Design the sliding bed for a hand plane's 50.8 × 2 mm cutter; 20,000 a year, for damp shops. With x forward from the edge and z up from the sole, the cutter's upper face climbs rearward at 45°. The iron body has cheeks 52.6 mm apart, seats at z 15 (x −54 to −30) and z 2.5 (x −27 to −5), an 8 mm rib up to z 7, and 5.5 mm screws with 12 mm washers at x −36, y ±11; the bed slides 1.8 mm forward and 0.4 mm back. Distances up the cutter are: 9/32-24 clamp screw at 60 (800 N pull); 15.8 mm screw head at 78, 3.5 mm deep, moving 1.6 up and 2.5 down; 400 N thrust at 105.5; 5 mm lever pivot at 114.5. Behind go a left-hand No. 12-24 stud at x −65, z 40, and a 6.4 mm yoke on a 3 mm pin at x −73.5, z 59.4.

One grey iron casting can hold all these places in line. It is sand cast face down with 2 mm of stock, then milled on face, seats and stud boss, drilled, and enamelled where it is not machined.

It is 46 mm wide, so 3.3 mm is free at each cheek. The face begins 6.5 mm up the cutter, close behind the bevel, to support the edge. A groove of 8.2 mm runs on the rib, with 1 mm left above it so that the seats carry the load. The screw slots are 7.7 mm long, which is the screw plus its 2.2 mm of travel.

The top overhangs and takes 400 N at each closing of the clamp, so a spine about 20 mm wide backs the 4 mm face plate. The steps that clear the depth wheel and yoke are kept shallow to save its depth. The pocket for the screw head is 19.9 mm long, exactly the head plus its travel, and so stops the cutter at its lower end. At the upper end the 7 mm yoke slot opens the wall just where the round head would land, so the head has 2.4 mm of room there, 0.8 mm more than it needs; the depth wheel comes up against the stud boss first and, through the yoke, stops the cutter.

The model, in CadQuery:

```python
"""Frog."""

from math import cos, radians, sin, tan

import cadquery as cq

BED_ANGLE = 45
BED = cq.Plane(  # X runs up the iron from its edge, Z stands on its upper face
    origin=(0, 0, 0),
    xDir=(-cos(radians(BED_ANGLE)), 0, sin(radians(BED_ANGLE))),
    normal=(sin(radians(BED_ANGLE)), 0, cos(radians(BED_ANGLE))),
)
NO12 = 5.5
NO12_DRILL = 4.5
BIG, BIG_DRILL = 7.14, 6.1  # 9/32-24
ENGAGE, TAP_PAST, DRILL_PAST = 8, 1.7, 3.4  # thread in use, and how far tap and drill pass it
PIN_FREE = 3.03
STOCK, DRAFT, ROOT = 2, 2, 2  # machining stock, draft and root fillet of the sand castings
WIDTH = 60
MOUTH_FRONT = 2
GUIDE_W = 8
GUIDE_Z = 7
HIGH_SEAT = 15
HIGH_X = (-54, -30)
LOW_SEAT = 2.5
FROG_SCREWS = [(-36, -11), (-36, 11)]  # slackened, they let the frog slide by hand to set the mouth
IRON_T = 2
CHIP_SCREW_X = 78
CHIP_HEAD_D = 15.8
RETRACT = 1.6
ADVANCE = 2.5
CAP_SCREW_X = 60
CAP_THREAD = ENGAGE + 1  # in the frog, with a turn to spare; screwed in or out, the screw sets how hard the clamp closes
STUD_Z = 40
STUD_X = -65
STUD_SHORT = 8
YOKE_X = 94
YOKE_Z = -10
YOKE_W = 6.4
LEVER_X = 114.5
LEVER_Z = -5
DISC_ARM = 8.5
DISC_D = 10.8
PEEN_H = 1.2
LEVER_SWING = 18  # each way
PIVOT_D = 5
PIVOT_BACK = -9.5
PIVOT_PAD = 6
FROG_W, FROG_BACK, FROG_PLATE, FROG_TOE, FROG_CORNER, FROG_TOP = 46, -56, 4, 6.5, 109, 123
SPINE_W, SPINE_Z, BOSS_TOP, FROG_FOOT = 20, -13.5, 48, (-17, -8)
FORK_ROOM_X, FORK_ROOM_Z = -68, 51.8  # the step that clears the yoke's shoulders; it is kept shallow, since the spine carries the clamp's force
FROG_TRAVEL, FROG_SPARE = MOUTH_FRONT - 0.2, 0.4  # forward to a mouth of 0.2, and room behind so that it can always be set flush
WASHER_Z = 21.5
WELL_W = 14
FROG_SLOT, GROOVE_W, GROOVE_Z = (NO12 + FROG_TRAVEL + FROG_SPARE, 5.8), GUIDE_W + 0.2, GUIDE_Z + 1
FROG_SLOTS = [(x - (FROG_TRAVEL - FROG_SPARE) / 2, y) for x, y in FROG_SCREWS]
WELLS = [(x - FROG_TRAVEL + 0.5, y) for x, y in FROG_SCREWS]
FROG_POCKETS = {  # on the bed: middle, length, width, corner radius, floor
    "screw pocket": (CHIP_SCREW_X + (RETRACT - ADVANCE) / 2, CHIP_HEAD_D + RETRACT + ADVANCE, 20, 6, -6.5),
    "lever recess": (LEVER_X, 31, DISC_D + 2 * DISC_ARM * sin(radians(LEVER_SWING)), 6, LEVER_Z),
    "disc relief": (LEVER_X - DISC_ARM - 1.3, 11, 13, 4, LEVER_Z - PEEN_H - 0.6),
    "yoke slot": (YOKE_X - 3, 21, YOKE_W + 0.6, 3.4, SPINE_Z - 1.5),
}


def bed(x, z):
    """A place on the bed, seen from the side."""
    p = BED.toWorldCoords((x, 0, z))
    return p.x, p.z


def slab(corners):
    """A slab across the frog, from side view corners (x, z) or (x, z, radius)."""
    body = (
        cq.Workplane("XZ", origin=(0, FROG_W, 0))
        .polyline([c[:2] for c in corners])
        .close()
        .extrude(2 * FROG_W)
    )
    for x, z, *radius in corners:
        if radius:
            body = body.edges(cq.selectors.NearestToPointSelector((x, 0, z))).fillet(radius[0])
    return body


def tapped(thread, drill, depth):
    """A blind tapped hole, down from z = 0."""
    point = drill / 2 / tan(radians(59))
    return (
        cq.Workplane("XZ")
        .polyline([(0, 0), (thread / 2, 0), (thread / 2, -depth - TAP_PAST), (drill / 2, -depth - TAP_PAST),
                   (drill / 2, -depth - DRILL_PAST), (0, -depth - DRILL_PAST - point)])
        .close()
        .revolve(360, (0, 0, 0), (0, 1, 0))
        .val()
    )


def frog_casting():
    """The frog as cast, drawn square to its face, with stock on face, seats, stud boss and rivet pad."""
    face, back, nose, behind = -IRON_T + STOCK, -IRON_T - FROG_PLATE, STUD_X - STOCK, PIVOT_BACK - STOCK
    narrowing = 2 * 40 * tan(radians(DRAFT))
    spine = (
        cq.Workplane(BED)
        .workplane(offset=face)
        .moveTo(YOKE_X, 0)
        .rect(90, SPINE_W + 1)
        .workplane(offset=-40)
        .moveTo(YOKE_X, 0)
        .rect(90 - narrowing, SPINE_W + 1 - narrowing)
        .loft()
        .intersect(slab([
            bed(60, face - 2), (FROG_BACK + 5, STUD_Z - 9), (nose, STUD_Z - 7, 1.5), (nose, sum(bed(0, SPINE_Z)) - nose, 3),
            (*bed(YOKE_X + 6, SPINE_Z), 8), (*bed(YOKE_X + 12, behind), 3), bed(FROG_TOP + 1, behind), bed(FROG_TOP + 1, face - 2),
        ]))
    )
    plate = slab([
        bed(0, face), bed(0, -3), (FROG_FOOT[1], LOW_SEAT - STOCK), (FROG_FOOT[0], LOW_SEAT - STOCK), (HIGH_X[1] + 3.5, HIGH_SEAT - STOCK, 2),
        (FROG_BACK, HIGH_SEAT - STOCK, 0.8), (FROG_BACK, 41, 12), (*bed(83, back - 1), 30), bed(FROG_TOP + 1, back), bed(FROG_TOP + 1, face),
    ])

    def at_root(edge):
        """Whether an edge runs where the spine meets the plate, short of their top end."""
        middle = edge.positionAt(0.5)
        if BED.toLocalCoords(middle).x >= FROG_TOP:
            return False
        vertex = cq.Vertex.makeVertex(*middle.toTuple())
        return all(vertex.distance(body.val()) < 1e-3 for body in (plate, spine))

    outline = (
        cq.Workplane(BED)
        .workplane(offset=face)
        .moveTo(FROG_CORNER, -FROG_W / 2)
        .threePointArc((FROG_TOP, 0), (FROG_CORNER, FROG_W / 2))
        .lineTo(FROG_TOE, FROG_W / 2)
        .lineTo(FROG_TOE, -FROG_W / 2)
        .close()
        .extrude(-40, taper=1.2)
    )
    return plate.union(spine).edges().filter(at_root).fillet(ROOT).intersect(outline)


frog = (
    frog_casting()
    .cut(cq.Workplane(BED).workplane(offset=-IRON_T).rect(300, WIDTH).extrude(20))
    .cut(cq.Workplane("XY").workplane(offset=LOW_SEAT).rect(300, WIDTH).extrude(-20))
)
for x, z in [(HIGH_X[1] + 4, HIGH_SEAT), (STUD_X, BOSS_TOP), (FORK_ROOM_X, FORK_ROOM_Z)]:  # the high seat, the face of the stud's boss and the step above it
    frog = frog.cut(cq.Workplane("XY").box(40, WIDTH, 20).translate((x - 20, 0, z - 10)))
frog = (
    frog.cut(cq.Workplane("XY").workplane(offset=GROOVE_Z).rect(60, GROOVE_W).extrude(-10))
    .cut(cq.Workplane("XY").pushPoints(FROG_SLOTS).slot2D(*FROG_SLOT).extrude(WASHER_Z + 2))
    .cut(  # wells for the screws
        cq.Workplane("XY", origin=(0, 0, WASHER_Z))
        .pushPoints([(x + 15, y) for x, y in WELLS])
        .slot2D(30 + WELL_W, WELL_W)
        .extrude(25)
    )
)
stud = cq.Plane(origin=(STUD_X, 0, STUD_Z), xDir=(0, 1, 0), normal=(-1, 0, 0))
frog = frog.cut(tapped(NO12, NO12_DRILL, STUD_SHORT).moved(cq.Location(stud)))
for x, length, width, corner, floor in FROG_POCKETS.values():
    frog = frog.cut(
        cq.Workplane(BED)
        .moveTo(x, 0)
        .rect(length, width)
        .extrude(floor)
        .edges(cq.selectors.ParallelDirSelector(BED.zDir))
        .fillet(corner)
    )
cap_screw = cq.Location(BED) * cq.Location((CAP_SCREW_X, 0, -IRON_T))
yoke_x, yoke_z = bed(YOKE_X, YOKE_Z)
frog = (
    frog.cut(tapped(BIG, BIG_DRILL, CAP_THREAD).moved(cap_screw))
    .cut(cq.Workplane(BED).workplane(offset=-IRON_T).moveTo(LEVER_X, 0).circle(PIVOT_D / 2 + 0.05).extrude(-12))
    .cut(
        cq.Workplane(BED)
        .workplane(offset=PIVOT_BACK)
        .moveTo(LEVER_X - PIVOT_PAD + 10, 0)
        .rect(20, FROG_W)
        .extrude(-2 * STOCK)
    )
    .cut(cq.Workplane("XZ", origin=(yoke_x, WIDTH / 2, yoke_z)).circle(PIN_FREE / 2).extrude(WIDTH))
)

result = frog
```
